Two hand knobs hold an autosampler tray on its deck and come right off, without tools, when the tray is lifted away. Each turns a bought M4 × 20 steel screw, with a straight-knurled head 7 mm across and 4 mm high, in a nut in the 3 mm deck, 173 mm from the tray's axis; the tray's plastic rim ends at radius 166 mm, its top 10 mm above the deck, and is only 3 mm thick with a hollow beneath, so a hard twist must not crush it. At each knob a slot 16 mm long runs through the rim, from radius 159 to 162.4 mm. The vial racks above the rim come within 14.6 mm of the screw's axis, fingers apply about 250 N mm, surfaces are wiped with 70% ethanol, and 6,000 knobs are needed a year.

A 25.5 mm head is as wide as fingers need, since 250 N mm takes 250 / 25.5 = 10 N from each of two opposite fingers. It stays nearly 2 mm clear of the racks, and its underside reaches nearly 6 mm over the tray's rim. The inner part of that lies over the slot, so the knob bears on the strip outside it, about 3 mm wide without its bevelled edge.

An 8 mm stem runs down beside the rim. It is 9.8 mm long against the rim's 10 mm, so after 0.2 mm of squeeze it seats on the deck and takes any further tightening itself.

The knob is injection moulded in PA6, which is tough and stands ethanol, straight round the screw's head. The plastic fills the knurl, so the screw cannot slip, and closes over the head's edge. A 5.6 mm opening leaves the middle of the head free.

The head is hollowed from above to a 2 mm rim, a 2.5 mm floor and six 1.5 mm spokes round a 10 mm hub, because a solid disc would sink as it cools.

CAD program (CadQuery, mm):

```python
"""Knob. Its underside clamps the tray's rim, then its stem seats on the deck; the screw's knurled head is moulded into the hub.

Z = 0 is the head's underside, on the rim's top and 10 above the deck; Z points up, along the screw's axis.
"""

from math import radians, tan
import cadquery as cq

DRAFT = 0.6
KNOB_D = 25.5
KNOB_H = 8
KNOB_SCREW_Z = 3
RIM_H = 10


def boss(d, z0, z1, angle=DRAFT):
    """A round boss or cored hole, d across at z1 and wider by its draft at z0."""
    root = d / 2 + abs(z1 - z0) * tan(radians(angle))
    return turned([(0, z0), (root, z0), (d / 2, z1), (0, z1)])


def turned(points):
    """Revolves a profile of (radius, height) about Z."""
    return cq.Workplane("XZ").polyline(points).close().revolve(360, (0, 0), (0, 1))


def knurled_head():
    flutes = cq.Workplane("XY").polarArray(3.7, 0, 360, 12).circle(0.55).extrude(4)
    return cq.Workplane("XY").circle(3.5).extrude(4).cut(flutes)


def make_knob_screw():
    return knurled_head().union(boss(4, 0, -20, 0))


knob = boss(KNOB_D, 0, KNOB_H).edges(">Z").fillet(0.6)
knob = knob.cut(boss(KNOB_D - 4, KNOB_H, 2.5))

rib = cq.Workplane("XY", origin=(0, 0, 2)).rect(23, 1.5).extrude(KNOB_H - 2, taper=DRAFT)
for angle in (10, 70, 130):
    knob = knob.union(rib.rotate((0, 0, 0), (0, 0, 1), angle))

knob = (
    knob.union(boss(10, 2, KNOB_H))
    .union(boss(8, 0, 0.2 - RIM_H))
    .cut(boss(5.6, KNOB_H, KNOB_SCREW_Z + 4, 3))
    .cut(make_knob_screw().translate((0, 0, KNOB_SCREW_Z)))
)

result = knob
```
